- Outer magnetic shell of a valve coil: it leads flux from the top of the core, round the coil, to a steel plate below.
- Datum: the plate's top face, a disc 20.6 mm across.
- Core: 8 mm in diameter, on the axis. It is threaded M8x1 from 17.7 to 23.5 mm above the datum. A nut 4 mm high clamps this part down.
- Coil bobbin: 18.7 mm across and 17.2 mm high, standing on the plate. A rubber ring, 1 mm thick, lies on top of it and must be squeezed by about 0.2 mm to stop rattling.
- The bobbin's terminal tab, 5.8 mm wide and 1.6 mm high, leaves sideways at the plate.
- The nearest wall is 10.7 mm from the axis.
- Warm, dry air; the coil makes 1 W.

The shell's side should give the flux as much steel as the core does and still fit beside the wall. An outside of 20.6 mm over a 19 mm bore leaves a 0.8 mm wall. Above the terminal slot its section is 50 mm², the same as the 8 mm core's. The bore clears the bobbin by 0.15 mm all round.

I turn it from free-cutting steel bar, which needs no press tools, and zinc-plate it.

The bore is 18 mm deep. Over the 17.2 mm bobbin that leaves 0.8 mm for the 1 mm rubber ring, the squeeze asked for. The end wall is 1.2 mm thick, with an 8.1 mm hole close round the core. It brings the total height to 19.2 mm, so the nut finds thread below it and ends 0.3 mm short of the core's tip.

One slot in the open rim, 6 mm wide and 3 mm high, lets the terminal tab out and leaves the rest of the rim on the plate.

CAD program (FreeCAD, mm):

```python
"""Yoke can."""

import FreeCAD as App
import Part
from FreeCAD import Vector

GUIDE_D = 8
CAN_D = 20.6
CAN_BORE = 19
CAN_DEEP = 18
CAN_LONG = 19.2
CAN_SLOT = (6, 3)

can = Part.makeCylinder(CAN_D / 2, CAN_LONG)
can = can.cut(Part.makeCylinder(CAN_BORE / 2, CAN_DEEP))
can = can.cut(Part.makeCylinder((GUIDE_D + 0.1) / 2, CAN_LONG))
slot = Part.makeBox(CAN_SLOT[0], CAN_D, CAN_SLOT[1], Vector(-CAN_SLOT[0] / 2, -CAN_D, 0))
can = can.cut(slot)  # for the bobbin's tab

result = can.removeSplitter()
Part.show(result)
```
